Design the upright that carries one side of a robot's nodding head; a pair forms a fork, and eight are needed a year. The datum is the tilt axis. On that axis sits a 22 mm disc with eight M2 threads on a 16 mm circle and an 8 mm pilot, 2 mm proud. Below, the upright is screwed to the end of a base plate 24 mm wide and 5 mm thick, whose underside is 38.5 mm below the axis, with M2.5 threads 36 mm below it and 7 mm fore and aft. The plate's end is flush with the disc's face. The tilt servo stalls at 2.3 N m. In a sideways fall the head pushes with 110 N at the axis, and one upright may have to take it all. The head's lead must be tied to the upright's rear, 19 mm below the axis.

The sideways push decides the thickness, since it bends the plate across its thin direction. In 3 mm 7075-T6, with two legs 6 mm wide, 110 N at 30 mm above the window's foot makes 3,300 N mm on a section modulus of 18 mm³. That is about 183 MPa, well under yield. At 2 mm it would be over 400.

In its own plane the piece is barely loaded. The stall torque, shared by legs 18 mm apart, is 128 N in each, or 7 MPa. So a 12 x 16 mm window can open the middle, and the lead is tied round the rear leg.

The outline is 24 mm wide, like the base. The top is a half ring on the pilot, with five M2 screws into the disc; two M2.5 screws go into the base. It is milled as one flat profile, and the same piece fits both sides.

The model, in CadQuery:

```python
"""Neck cheek. The origin is on the tilt axis."""

import math
import cadquery as cq

SHOULDER_Z = 724
PAN_Z = SHOULDER_Z
TILT_Z = 785
SERVO_FACE, HORN_SCREW, HORN_CIRCLE, HORN_PILOT = 20.5, 2, 16, 8
PLATE = 3
THICK = 5
CLEAR = {2: 2.2, 2.5: 2.7, 3: 3.4}
SCREW = 2.5
CORNER_R = 2.5
RING_LAP = 3.5
NECK_HUB = 2  # height of the base plate's underside above the pan servo's horn
NECK_HALF, NECK_WINDOW, NECK_SCREWS, NECK_BASE_Z = 12, 6, (-7, 7), PAN_Z + SERVO_FACE + NECK_HUB


def ring_notch():
    """The open seat of a half ring on the horn's pilot, with its lead-in."""
    r = HORN_PILOT / 2
    lead_r, lead_y = r + 1, 2 * r
    slope = math.asin((lead_r - r) / lead_y)
    x, y = math.cos(slope), -math.sin(slope)
    return (
        cq.Workplane("XY")
        .moveTo(-r * x, r * y)
        .threePointArc((0, -r), (r * x, r * y))
        .lineTo(lead_r * x, lead_y + lead_r * y)
        .lineTo(-lead_r * x, lead_y + lead_r * y)
        .close()
        .extrude(PLATE)
    )


def neck_cheek_spots():
    return [(y, NECK_BASE_Z + THICK / 2 - TILT_Z) for y in NECK_SCREWS]


low = NECK_BASE_Z - TILT_Z
plate = (
    cq.Workplane("XY")
    .center(0, (low + RING_LAP) / 2)
    .rect(2 * NECK_HALF, RING_LAP - low)
    .extrude(PLATE)
    .edges("|Z").edges("<Y").fillet(1)
    .edges("|Z").edges(">Y").fillet(CORNER_R)
)
window = (
    cq.Workplane("XY")
    .center(0, (-30 - 14) / 2)
    .rect(2 * NECK_WINDOW, 30 - 14)
    .extrude(PLATE)
    .edges("|Z").fillet(CORNER_R)
)

result = (
    plate.cut(ring_notch())
    .cut(window)
    .faces(">Z").workplane(origin=(0, 0, PLATE))
    .polarArray(HORN_CIRCLE / 2, 180, 180, 5)
    .hole(CLEAR[HORN_SCREW])
    .faces(">Z").workplane(origin=(0, 0, PLATE))
    .pushPoints(neck_cheek_spots())
    .hole(CLEAR[SCREW])
)
```
